- Removable rear cover of an equipment bay, carrying its sockets. Positions are from the bay's middle, seen from behind.
- Bay: 920 x 460. Four M4 fixing tabs at ±445 and ±150, seats 1.5 inside the frame's rear face.
- Fan, 120 square: 320 left, 110 up; screws 105 apart each way. It removes 200 W with air 10 K warmer.
- Mains inlet, body 27 x 47: 200 left, 150 down; M3 screws 40 apart across.
- Tester socket, body 41 x 11: 200 left, 60 down; M3 screws 47 apart.
- Vacuum and air ports, M14: 330 and 380 left, 150 down.
- A computer to the right, 41 to 218 below the middle, blows its air rearward.
- A baffle's 20 mm flange joins the inside, 97.5 to 117.5 left.
- An M5 weld stud for the earth strap from the frame: inside, 40 left, 135 down.
- Fingers must not get in. Plugs are pushed in by hand.
- 60 a year.

This is a flat cover with many openings, so I cut it by laser from 1.5 mm DC01 and fold it. On seats 1.5 deep, that thickness brings it flush with the frame. It measures 916 x 456, which leaves 2 mm all round.

Top and bottom edges are folded in by 18, so that the sheet does not give when a plug is pushed in. The side edges stay flat, because they lie on the fixing tabs.

In front of the fan are 20 slots of 44 x 5, about 4300 mm² in all. Removing 200 W at 10 K takes 200 / (1.2 x 1005 x 10) = 0.017 m³/s, so the air passes at 4 to 5 m/s, as the fan's hub covers some slots. Another 15 slots of 80 x 5 let the computer's air out. At 5 wide, they keep fingers out.

The socket openings are 1 mm larger than the bodies. The M3 threads are cut in the sheet itself, with three turns. The four fixing holes are 5.5 for M4 screws, to take up the welded frame's errors.

Screws through paint are no sure earth, and this cover carries the mains inlet. So the earth stud is welded on before painting, and the paint is masked round it. It is a bought part, which the program below leaves out.

The part in build123d (millimetres):

```python
"""Lower rear panel."""

from math import hypot
from build123d import *

WAYS = {"+X": (1, 0, 0), "-X": (-1, 0, 0), "+Y": (0, 1, 0), "-Y": (0, -1, 0), "+Z": (0, 0, 1), "-Z": (0, 0, -1)}
CENTRE = [(0, 0)]
CUT = Mode.SUBTRACT


def both(half, middle=0):
    return middle - half, middle + half


def row(count, pitch, middle=0):
    return [middle + (i - (count - 1) / 2) * pitch for i in range(count)]


def grid(us, vs):
    return [(u, v) for u in us for v in vs]


def square(side, centre=(0, 0)):
    return grid(both(side / 2, centre[0]), both(side / 2, centre[1]))


def around(centres, pattern):
    return [(a + u, b + v) for a, b in centres for u, v in pattern]


CLEAR = {2: 2.4, 2.5: 2.9, 3: 3.4, 4: 4.5, 5: 5.5, 6: 6.6, 8: 9, 10: 11}
SHEET = 1.5
WIDTH = 1000
HALF = WIDTH / 2
FRAME_BOTTOM = 135
FRAME_TOP = 685
POST, SILL_H, HEADER_H = (40, 60), 50, 40
BAY_HALF, BAY_BOTTOM, BAY_TOP = HALF - POST[0], FRAME_BOTTOM + SILL_H, FRAME_TOP - HEADER_H
TAB_HOLE = 15
TAB_ZS = both(150)
REAR_PANEL_SCREWS = grid(both(BAY_HALF - TAB_HOLE), TAB_ZS)
PANEL_GAP = 2
FAN_AT = (-320, 110)
FAN_HOLES = 105
INLET_AT, INLET_SCREWS = (-200, -150), grid(both(20), [0])
TESTER_AT, TESTER_SCREWS = (-200, -60), grid(both(23.5), [0])  # D-sub 25
PORTS_AT = [(-330, -150), (-380, -150)]  # Rc 1/8: vacuum, air


def raise_sketch(sketch, axis, span, mode):
    low, high = sorted(span)
    plane = {"X": Plane.YZ.offset(low), "Y": Plane.XZ.offset(-low), "Z": Plane.XY.offset(low)}[axis]
    extrude(plane * sketch, amount=high - low, dir=WAYS["+" + axis], mode=mode)


def outline_of(corners):
    """A sketch through corners (u, v) or (u, v, radius)."""
    with BuildSketch(mode=Mode.PRIVATE) as sketch:
        Polygon(*[c[:2] for c in corners], align=None)
        for u, v, radius in (c for c in corners if len(c) == 3):
            fillet(sketch.vertices().sort_by_distance((u, v, 0))[0], radius)
    return sketch.sketch


def prism(axis, span, corners, mode=Mode.ADD):
    raise_sketch(outline_of(corners), axis, span, mode)


def pads(size, axis, span, points=CENTRE, r=0, mode=Mode.ADD):
    """Rectangles with corner radius r, centred on the points and extruded."""
    with BuildSketch(mode=Mode.PRIVATE) as sketch:
        with Locations(*points):
            RectangleRounded(*size, r) if r else Rectangle(*size)
    raise_sketch(sketch.sketch, axis, span, mode)


def boss(d, axis, span, points=CENTRE, mode=Mode.ADD):
    with BuildSketch(mode=Mode.PRIVATE) as sketch:
        with Locations(*points):
            Circle(d / 2)
    raise_sketch(sketch.sketch, axis, span, mode)


def drill(d, axis, span, points=CENTRE):
    boss(d, axis, span, points, CUT)


def folded(axis, span, path, t=SHEET):
    """Sheet that lies to the right of a path of square bends; a third number at a corner is its inside radius."""
    ways = [((b[0] - a[0]) / hypot(b[0] - a[0], b[1] - a[1]), (b[1] - a[1]) / hypot(b[0] - a[0], b[1] - a[1])) for a, b in zip(path, path[1:])]
    face, back = [], []
    for corner, before, after in zip(path, [(0, 0), *ways], [*ways, (0, 0)]):
        u, v, inside = (*corner, t)[:3]
        turn = round(before[0] * after[1] - before[1] * after[0])
        face_radius, back_radius = {-1: ([inside + t], [inside]), 0: ([], []), 1: ([inside], [inside + t])}[turn]
        face.append((u, v, *face_radius))
        back.append((u + t * (before[1] + after[1]), v - t * (before[0] + after[0]), *back_radius))
    prism(axis, span, face + back[::-1])


def lower_panel(half, screws):
    """A shallow channel that fills a side of the lower frame; its face is y = 0."""
    high = (BAY_TOP - BAY_BOTTOM) / 2 - PANEL_GAP
    folded("X", both(half - PANEL_GAP), [(18, -high), (0, -high), (0, high), (18, high)])
    drill(CLEAR[5], "Y", (0, SHEET), screws)


through = (0, SHEET)
with BuildPart() as panel:
    lower_panel(BAY_HALF, REAR_PANEL_SCREWS)
    pads((44, 5), "Y", through, around([FAN_AT], grid(both(24), row(10, 9))), r=2.4, mode=CUT)
    pads((80, 5), "Y", through, grid(row(3, 95, 155), row(5, 16, -110)), r=2.4, mode=CUT)
    drill(CLEAR[4], "Y", through, square(FAN_HOLES, FAN_AT))
    pads((28, 48), "Y", through, [INLET_AT], r=2, mode=CUT)
    pads((42, 12), "Y", through, [TESTER_AT], r=2, mode=CUT)
    drill(3, "Y", through, around([INLET_AT], INLET_SCREWS) + around([TESTER_AT], TESTER_SCREWS))
    drill(14.5, "Y", through, PORTS_AT)

result = panel.part
```
